A satellite antenna, 96 mm across, has to stand on a conductive disc that reaches at least 20 mm past its edge, above the camera of a field robot. The antenna is held from below by a 5/8-11 bolt on its axis. Its 10 mm lead connector leaves the underside 26 mm to one side and 33 mm toward the mast. The support mounts on a flat vertical face behind the mast with two M8 bolts, one 24 mm above the other. From the upper bolt, the antenna's base belongs 100 to 115 mm higher, with its axis 78 mm in front of that face. The camera swings up to 68 mm above the bolt. People may push the antenna or its disc with 100 N in any direction. It lives outdoors; 100 per year.

Disc and support can be one sheet: a 142 mm disc with a 40 mm wide tail that bends down behind the mast. The disc reaches 23 mm past the antenna all round.

The push sets the thickness. Its longest lever, from the upper bolt to the disc's front edge, is about 186 mm, so the tail sees up to 18.6 N m. At the 9 mm hole, 31 mm of width is left; in 4 mm sheet that gives about 225 MPa, just under the 235 at which S235 steel yields, so a load test must confirm it. At 3 mm it would be 400 MPa and the tail would yield. So would 4 mm 5052 aluminium, which yields at about 190.

The antenna's base is 109 mm above the upper bolt, so the disc clears the camera. A 16.5 mm hole takes the antenna bolt, and a 14 mm hole lets the connector through.

The piece is laser-cut, bent once and powder coated against rust.

The part in OpenSCAD (millimetres):

```openscad
/*
Ground plane.

The origin is on the antenna's axis at the disc's underside, with +y toward the mast.
The mounting face is at y = 78 and the upper bolt at z = -105.
HEAD_BOLTS and DISC_Z are heights above the ground.
*/

$fn = 96;
eps = 0.01;

SHEET = 3;
CLEAR = 9;  // ISO 273 clearance hole, M8
HEAD_BOLTS = [1356, 1380];
DISC_D = 142;
DISC_T = 4;
DISC_Z = 1485;
DISC_OUT = 75;
TAIL_W = 40;
ANTENNA_LEAD = [-26, 33];

root = DISC_OUT + SHEET - DISC_T;
outer = root + 2 * DISC_T;
tip = HEAD_BOLTS[0] - 12 - DISC_Z;
tail_r = 6;

// Point on the bend, in the y-z plane
function bend(r, a) = [root + r * cos(a), -DISC_T + r * sin(a)];

module tail_profile() {
    step = 3.75;
    polygon(concat(
        [[0, 0]],
        [for (a = [90:-step:0]) bend(DISC_T, a)],
        [[outer - DISC_T, tip - eps], [outer, tip - eps]],
        [for (a = [0:step:90]) bend(2 * DISC_T, a)],
        [[0, DISC_T]]
    ));
}

// Front view, with the leaf's lower corners rounded
module tail_outline() {
    hull() {
        translate([-TAIL_W / 2, 0])
            square([TAIL_W, DISC_T + eps]);
        for (x = [-1, 1])
            translate([x * (TAIL_W / 2 - tail_r), tip + tail_r])
                circle(r = tail_r);
    }
}

// The tail runs out from the disc and bends down into the bolted leaf
module tail() {
    intersection() {
        rotate([90, 0, 90])
            linear_extrude(height = TAIL_W + 2 * eps, center = true)
                tail_profile();
        translate([0, outer + eps, 0])
            rotate([90, 0, 0])
                linear_extrude(height = outer + 2 * eps)
                    tail_outline();
    }
}

module disc() {
    difference() {
        union() {
            cylinder(d = DISC_D, h = DISC_T, $fn = 360);
            tail();
        }
        translate([0, 0, -eps])
            cylinder(d = 16.5, h = DISC_T + 2 * eps);
        translate([ANTENNA_LEAD[0], ANTENNA_LEAD[1], -eps])
            cylinder(d = 14, h = DISC_T + 2 * eps);
    }
}

module bolts() {
    for (z = HEAD_BOLTS)
        translate([0, 0, z - DISC_Z])
            rotate([-90, 0, 0])
                cylinder(d = CLEAR, h = outer + DISC_T);
}

difference() {
    disc();
    bolts();
}
```
